A hand knob sets a mower's cutting height through a gear pair, and the small gear is yours. It must turn the lead screw ten times for each turn of the knob.

The large gear is acetal: module 1, 120 teeth, 20 degree pressure angle, profile shift −0.3, face 6 mm wide. The centres are 66 mm apart. Your gear goes on the screw's end, a 6 mm shaft with one flat, 5 mm across it, above an 8 mm shoulder. The large gear's face runs from 0.3 to 6.3 mm above that shoulder, and a fixed stop lies 7.5 mm above it.

Turning is slow and rare. If somebody forces the knob against its end stop, 0.3 N m reaches your gear. It runs dry in a closed housing. 20,000 a year.

Ten to one against 120 teeth gives 12 teeth. Cut plainly at 20 degrees, fewer than 17 teeth are undercut at the root; 12 need a shift of (17 − 12) / 17 = 0.29. The pinion has +0.3, which cancels the large gear's −0.3 and keeps the 66 mm centres.

When the knob is forced, 0.3 N m at a 6 mm radius puts 50 N on a tooth. With a form factor of about 0.3, the root sees 50 / (6 × 1 × 0.3) = 28 MPa, which nylon bears for a rare event. PA6 also runs well dry against acetal, and a moulded pinion needs no cutting.

It is 7 mm wide, so it covers the whole face of the large gear and stays 0.5 under the stop. The D-shaped bore is 0.09 mm under the shaft's size and presses on without a fastener. Between bore and tooth roots 2.1 mm of wall remains.

The part in build123d (millimetres):

```python
"""Pinion."""

import math
from build123d import *

MODULE = 1
PINION_TEETH = 12
SHIFT = 0.3
GEAR_W = 6
ADD = Mode.ADD
CUT = Mode.SUBTRACT


def drafted(face, z0, z1, draft):
    """The face, laid at z0 and drawn to z1; it narrows on the way."""
    way = Vector(0, 0, z1 - z0)
    face = (face if face.normal_at().dot(way) > 0 else -face).moved(Location((0, 0, z0)))
    solid = Solid.extrude(face, way)
    return solid.draft([f for f in solid.faces() if abs(f.normal_at().Z) < 0.5], Plane((0, 0, z0), z_dir=way), draft) if draft else solid


def d_shape(d, flat, z0, z1, mode=ADD):
    """A shaft or bore of diameter d with one flat; flat is the size across it."""
    x = flat - d / 2
    y = math.sqrt(d * d / 4 - x * x)
    rim = Wire([Edge.make_three_point_arc((x, y, z0), (-d / 2, 0, z0), (x, -y, z0)), Edge.make_line((x, -y, z0), (x, y, z0))])
    add(Solid.extrude(Face(rim), (0, 0, z1 - z0)), mode=mode)


def teeth(count, shift, backlash=0.16):
    """The outline of a spur gear with a pressure angle of 20 degrees and a tooth on +x."""
    pitch, angle = MODULE * count / 2, math.radians(20)
    base, root, tip = pitch * math.cos(angle), pitch + MODULE * (shift - 1.25), pitch + MODULE * (shift + 1)
    involute = lambda a: math.tan(a) - a
    thick = MODULE * (math.pi / 2 + 2 * shift * math.tan(angle)) - backlash / 2
    half = lambda r: thick / (2 * pitch) + involute(angle) - involute(math.acos(min(base / r, 1)))
    radii, edges = (root, (max(root, base) + tip) / 2, tip), []
    for k in range(count):
        at = lambda r, s, n=k: Vector(r, 0).rotate(Axis.Z, 360 * n / count + s * math.degrees(half(r)))
        edges += [Edge.make_three_point_arc(*(at(r, -1) for r in radii)), Edge.make_line(at(tip, -1), at(tip, 1)),
                  Edge.make_three_point_arc(*(at(r, 1) for r in radii[::-1])), Edge.make_line(at(root, 1), at(root, -1, k + 1))]
    return Face(Wire(edges))


with BuildPart() as pinion:
    add(drafted(teeth(PINION_TEETH, SHIFT), 0, GEAR_W + 1, 0))
    d_shape(5.91, 4.91, 0, GEAR_W + 1, mode=CUT)

result = pinion.part
```
